This covers the electronics of a driverless sweeper and lifts with the aluminium ring that it is bonded to. Measure s back from the ring's front end, along its lower plane, and h square to that plane.

- Ring: 537 mm wide, 1401 long. Its ledge has its top at h 16 and runs from 9 to 28 mm inside the outer edge.
- Below: battery corners 200 mm either side at s 619, h 146; a camera bracket 48 wide at s 690, h 235, and on its front a camera 40 wide, looking forward, whose upper front edge is at s 666, h 241.
- Flush in the skin, carried from behind by a liner: a tinted window about 410 wide, from s 469 to 845 at its upper corners, and a 20.4 mm light strip on each side of it, all with 0.8 mm of sealant round them.
- On top, with M22 necks: stop buttons 143 and 76 mm to the left at s 1030; on the middle line a beacon at s 1050 and an antenna at s 900.

It stands in showers and in sun, up to 40 K above shop temperature. 100 a year.

At 100 a year a skin 1.4 m long doesn't repay an injection tool, so it is vacuum-formed from ABS, with a 3 mm wall, then routed and painted. The flanks widen toward the rim, which lets the skin leave its form.

It falls up to 12° to each side of a middle ridge. The ridge stiffens the large front, and the window that continues it clears the camera bracket by about 20 mm and the camera by about 14.

ABS grows more than the aluminium ring: 690 × 67e-6 × 40 = 1.8 mm at each end. A hard joint would strain or buckle the skin. Its edge is therefore trimmed flat at h 19, 3 mm above the ledge, which leaves room for a thick elastic bead.

That bead also limits how far out the flanks may stand. The ledge ends 537 / 2 - 9 = 259.5 mm from the middle. Between about s 450 and 950 the edge lies at most 254.5 to 257.5 mm out, so all 3 mm of it stand over the ledge, with 2 mm to spare. Flanks 4 mm further out would put it at 258.5 to 261.5, with only 1 mm over the ledge. The liner follows the skin, so its flanks too must come in by up to 4 mm, which is asked of its designer.

The window and both light strips have openings 0.8 mm larger all round, for the sealant, and the window's corners are rounded to 10 mm. Four 22.5 mm holes take the M22 necks.

The part in FreeCAD (millimetres):

```python
"""Hood. x runs across from the middle, y is s and z is h; its trimmed edge is at z = 19."""

import math
import FreeCAD as App
import Part
from FreeCAD import Vector

WALL = 3  # formed panels
HOOD_BOND = 3
EDGING_H = 16
HOOD_CAGE = [  # the last two points of each row keep the trimmed edge over the ring's ledge
    (-25, -14, 4, (168, -35, 0, 30), (201, -73), (207, -87)),
    (5, 13, 5, (171, -12, 0, 26), (198, -43), (203, -58)),
    (55, 50, 8, (173, 17, 0, 20), (194, -5), (199, -21)),
    (140, 102, 11, (216, 48, 0, 18), (232, 25), (236, -5)),
    (270, 162, 12, (238, 92, 0, 26), (249, 45), (255, -9)),
    (430, 215, 12, (246, 145, 10, 22), (250, 66), (256, -12)),
    (570, 246, 12, (247, 184, 40, 16), (251, 90), (256, -16)),
    (660, 259, 12, (240, 205, 80, 12), (251, 120), (256, -18)),
    (720, 265, 12, (212, 222, 108, 10), (252, 145), (256, -20)),
    (752, 268, 12, (196, 229, 114, 9), (252, 150), (256, -20)),
    (764, 269, 6, (193, 230, 114, 9), (252, 150), (256, -20)),
    (776, 265, 6, (193, 226, 114, 9), (252, 148), (256, -20)),
    (850, 242, 4, (194, 212, 80, 9), (251, 138), (255, -19)),
    (1020, 179, 1, (196, 169, 20, 9), (248, 106), (256, -17)),
    (1170, 119, 0, (196, 116, 0, 10), (240, 68), (254, -13)),
    (1290, 72, 0, (190, 62, 0, 16), (222, 38), (246, -6)),
    (1355, 52, 0, (165, 34, 0, 16), (186, 24), (226, -5)),
    (1390, 19, 0, (165, -10, 0, 20), (186, -31), (236, -54)),
    (1412, -31, 0, (165, -43, 0, 24), (187, -74), (244, -93)),
]
VISOR = [(0, 469), (91, 499), (161, 529), (194, 568), (205, 622), (198, 690), (179, 782), (164, 845)]  # half the window, in the rim's plane, up to its top corner
VISOR_TOP = [(82, 790), (0, 754)]  # on from there, along the brow
VISOR_R = 10  # the window's corners
STRIP_PATH = [(88, 429), (157, 453), (195, 481), (219, 529), (228, 598), (226, 680), (215, 748)]  # middle line of a light strip
STRIP_W = 22
ROOF_HOLE = 22.5  # for 22 mm panel devices
STOP_BUTTONS, BEACON, ANTENNA = [(-143, 1030), (-76, 1030)], (0, 1050), (0, 900)  # x, and along the rim

X = Vector(1, 0, 0)
Z = Vector(0, 0, 1)


def knots(count):
    return [0] * 3 + [k / (count - 3) for k in range(count - 2)] + [1] * 3


def blend(points, t):
    """The point at t (0 to 1) on the cubic B-spline with these control points."""
    u, k = knots(len(points)), min(int(t * (len(points) - 3)), len(points) - 4)
    p = points[k:k + 4]
    for r in (1, 2, 3):
        p = [a + (b - a) * ((t - u[k + r + i]) / (u[k + 4 + i] - u[k + r + i])) for i, (a, b) in enumerate(zip(p, p[1:]))]
    return p[0]


def skin(cage):
    """A grid of (point, outward normal) on the smooth face that a control cage spans; z is the draw."""
    along, across, tiny = 4 * (len(cage) - 3), 5 * (len(cage[0]) - 3), 1e-4
    grid = []
    for i in range(along + 1):
        row, ahead = ([blend(line, i / along + step) for line in zip(*cage)] for step in (0, tiny))
        spots = [(blend(row, k / across), blend(ahead, k / across), blend(row, k / across + tiny)) for k in range(across + 1)]
        grid.append([(p, (u - p).cross(v - p).normalize()) for p, u, v in spots])
    way = math.copysign(1, grid[along // 2][across // 2][1].z)
    return [[(p, n * way) for p, n in row] for row in grid]


def ridged(cage):
    """The skin of half a panel, mitred to its mirror image at x = 0."""
    return [[(p, Vector(0, n.y, n.z) * (1 / (1 - n.x**2))), *rest] for (p, n), *rest in skin(cage)]


def skin_faces(grid, distance):
    points = [[p + n * distance for p, n in row] for row in grid]
    surface = Part.BSplineSurface()
    surface.approximate(Points=points, DegMin=3, DegMax=3, Continuity=2, Tolerance=0.01, ParamType="ChordLength",
                        LengthWeight=0, CurvatureWeight=0, TorsionWeight=0)
    face = surface.toShape()
    return [face, face.mirror(Vector(0, 0, 0), X)]


def borders(faces):
    """The edges of a skin, without its ridge."""
    return [edge for face in faces for edge in face.Edges if abs(edge.CenterOfMass.x) > 0.01]


def layer(grid, start, end):
    """The solid between two distances from a skin, outward positive."""
    one, other = skin_faces(grid, start), skin_faces(grid, end)
    sides = [Part.makeRuledSurface(a, b) for a, b in zip(borders(one), borders(other))]
    sewn = Part.makeCompound([*one, *other, *sides])
    sewn.sewShape()
    solid = Part.Solid(sewn.Shells[0])
    if not solid.isValid():
        solid.fix(1e-7, 1e-7, 1e-3)
    return solid


def hood_cage():
    rows = []
    for s, ridge, fall, (x, h, back, width), *flank in HOOD_CAGE:
        drop = x * math.tan(math.radians(fall))
        top = [Vector(f * x, s + back * f * (1 + f) / 2, ridge - f * drop - f * f * (ridge - drop - h)) for f in (0, 0.25, 0.65)]
        shoulder, side = Vector(x, s + back, h), [Vector(out, s + back, up) for out, up in flank]
        before, after = (shoulder + (p - shoulder).normalize() * width for p in (top[-1], side[0]))
        rows.append([*top, before, shoulder, after, *side])
    return rows


def on_skin(cage, target):
    """The point on a panel's outer face that has this x and y, and the normal there, pointing out."""
    if target[0] < 0:
        cage = [[Vector(-p.x, p.y, p.z) for p in row] for row in cage]
    point = lambda u, v: blend([blend(line, u) for line in zip(*cage)], v)
    u = v = 0.5
    for _ in range(9):
        p = point(u, v)
        du, dv = (point(u + 1e-4, v) - p) * 1e4, (point(u, v + 1e-4) - p) * 1e4
        e, f = target[0] - p.x, target[1] - p.y
        det = du.x * dv.y - du.y * dv.x
        u += max(min((e * dv.y - f * dv.x) / det, 0.15), -0.15)
        v += max(min((du.x * f - du.y * e) / det, 0.15), -0.15)
    normal = du.cross(dv if target[0] else X).normalize()
    normal = normal * math.copysign(1, normal.z)
    return p + normal * WALL, normal


def rounding(one, other, radius):
    """The arc that rounds the corner between two curves, and where it meets each of them."""
    u, v = one.LastParameter, other.FirstParameter
    corner = one.value(u)
    for _ in range(50):
        (p, du), (q, dv) = one.getD1(u), other.getD1(v)
        turn = du.cross(dv).z
        lean = math.copysign(radius, turn)
        centre = p + Z.cross(du).normalize() * lean
        gap = q + Z.cross(dv).normalize() * lean - centre
        u += gap.cross(dv).z / turn
        v += gap.cross(du).z / turn
    middle = centre + (corner - centre).normalize() * radius
    return Part.Arc(one.value(u), middle, other.value(v)), u, v


def window_outline():
    right = [VISOR, [VISOR[-1], *VISOR_TOP]]
    left = [[(-x, s) for x, s in run[::-1]] for run in right[::-1]]
    curves = []
    for run in right + left:
        q = [Vector(x, s, 0) for x, s in run]
        curve = Part.BSplineCurve()
        curve.interpolate(Points=q, InitialTangent=(q[1] - q[0]).normalize(), FinalTangent=(q[-1] - q[-2]).normalize())
        curves.append(curve)
    corners = [rounding(curves[i - 1], curves[i], VISOR_R) for i in range(len(curves))]
    edges = []
    for curve, (arc, _, start), (_, end, _) in zip(curves, corners, corners[1:] + corners[:1]):
        edges += [arc.toShape(), curve.toShape(start, end)]
    return Part.Face(Part.Wire(edges))


def strip_outline(side):
    middle = Part.BSplineCurve()
    middle.interpolate([Vector(side * x, s, 0) for x, s in STRIP_PATH])
    slot = Part.Wire([middle.toShape()]).makeOffset2D(STRIP_W / 2)
    return Part.Face(slot.Wires[0])


cage = hood_cage()
hood = layer(ridged(cage), 0, WALL)
for opening in (window_outline(), strip_outline(1), strip_outline(-1)):
    hood = hood.cut(opening.extrude(Vector(0, 0, 300)))

for place in (*STOP_BUTTONS, BEACON, ANTENNA):
    point, normal = on_skin(cage, place)
    hood = hood.cut(Part.makeCylinder(ROOF_HOLE / 2, 13, point - normal * 12, normal))

lengths = [Part.makeBox(600, 50, 200, Vector(-300, s, EDGING_H + HOOD_BOND - 200)) for s in range(-50, 1450, 50)]
hood = hood.cut(lengths)  # trimmed flat at the rim

result = hood.removeSplitter()
Part.show(result)
```
